Glass floats or rests on a deck of hollow planks, and this cover protects it over three of them: an area 859 mm wide and 3,158 mm deep, whose top must stand 4 mm above the planks. From the left edge the planks' middles lie at 131.5, 396.5 and 727.5 mm; each has two rows of 2.5 mm air outlets, 66 mm either side of its middle, in 34 lines 94 mm apart that start 28 mm from the front. A lifting arm 60 mm wide rises between the second and third plank, centred at 562 mm, from the front edge to 1,808 mm behind it; further back that gap is filled flush. The glass presses with 0.6 kPa and brings splinters and oil. Thirty are needed a year.

Bare aluminium would scratch the glass whenever the air is off, so the cover is felt, 4 mm thick to reach the working height, and glued down. One piece spans all three planks. That leaves no seam for a sheet's edge to catch on, and hides the joint between the first two planks.

Every outlet needs a hole, 204 in all. They are 12 mm across over outlets of 2.5, so the felt may lie 4.7 mm out of place and still block none. That matters when a limp sheet over three metres long is laid in glue by hand.

The arm's opening is 68 wide and 1,812 long. It leaves 4 mm at each side and behind the tip. So the arm, and not the outlets, sets how true the felt must be laid: less than 4 mm out of place, or the arm rubs on it. Past it, the felt runs on unbroken to the rear.

A laser cuts outline, opening and holes in one go from a drawing, and needs no die for thirty a year.

CAD program (FreeCAD, mm):

```python
"""Triple felt.

x = 0 is its left edge; its front edge lies at y = -3308, and its underside, on the planks, at z = 916.
"""

import math
import FreeCAD as App
import Part
from FreeCAD import Vector

FELT_Z = 920  # working height
FELT_T = 4
DECK_TOP = FELT_Z - FELT_T
PLANK_PITCH = 265
PLANK_PLAY = 1  # on each side of a plank, for the extrusion's tolerance
PLANK_W = PLANK_PITCH - 2 * PLANK_PLAY
DECK_FRONT, DECK_REAR = -3308, -150
SLOT_W, ARM_GAP = 32, 66
TRIM_W = 22
SIDE_TRIM_W = TRIM_W + PLANK_PLAY
DECK_PLAN = "PsPsPsPaPsPPaPsPPPaPsPPaPPP"  # plank, stop slot, arm gap, from the left of the whole deck
BELT_SLOT = 44
PLAN_WIDTH = {"P": PLANK_PITCH, "s": SLOT_W, "a": ARM_GAP, "b": BELT_SLOT}


def middles(plan, letter):
    """Where the members of one kind lie across a deck."""
    return [TRIM_W + sum(PLAN_WIDTH[c] for c in plan[:k]) + PLAN_WIDTH[letter] / 2 for k, c in enumerate(plan) if c == letter]


PLANK_X, SLOT_X, ARM_X = (middles(DECK_PLAN, c) for c in "Psa")
STRIP_X = [SIDE_TRIM_W, *(x + SLOT_W / 2 + PLANK_PLAY for x in SLOT_X)]
OUTLET_X = (-66, 66)
OUTLET_PITCH = 94
FELT_HOLE = 12
OUTLET_Y = [-3280 + OUTLET_PITCH * k for k in range(34)]
SIDE_STOP_X, SIDE_STOP_Y = 230, (-215, -303, -475, -796, -1378)
ROLLER_D = 44
STOP_PIN_D = 16
ARM_TIP = -1500
SIDE_STOPS = [(SIDE_STOP_X, y) for y in SIDE_STOP_Y]


def outlets(x, rows):
    """The air outlets of the plank at x, but for those that a side stop would cover."""
    return [(x + s, y) for s in OUTLET_X for y in rows if all(math.dist((x + s, y), stop) > ROLLER_D * 0.7 for stop in SIDE_STOPS)]


def strip_of(x, starts):
    return sum(x > s for s in starts) - 1


def felt(k, starts, planks, ends, rows):
    """The cover of strip k, with x = 0 at the strip's left edge."""
    left, under = starts[k], [x for x in planks if strip_of(x, starts) == k]
    right = under[-1] + PLANK_W / 2
    cover = Part.makeBox(right - left, ends[1] - ends[0], FELT_T, Vector(0, ends[0], DECK_TOP))
    cuts = []
    for x in ARM_X:
        if left < x < right and ends[0] < ARM_TIP:
            gap = ARM_GAP + 2 * PLANK_PLAY
            cuts.append(Part.makeBox(gap, ARM_TIP + 4 - ends[0], FELT_T, Vector(x - gap / 2 - left, ends[0], DECK_TOP)))
    for x in under:
        for u, y in outlets(x, rows):
            cuts.append(Part.makeCylinder(FELT_HOLE / 2, FELT_T, Vector(u - left, y, DECK_TOP)))
    if k == 0:
        for u, y in SIDE_STOPS:
            cuts.append(Part.makeCylinder(STOP_PIN_D / 2 + 1, FELT_T, Vector(u - left, y, DECK_TOP)))
    return cover.cut(cuts)


k = 4

result = felt(k, STRIP_X, PLANK_X, (DECK_FRONT, DECK_REAR), OUTLET_Y)
Part.show(result)
```
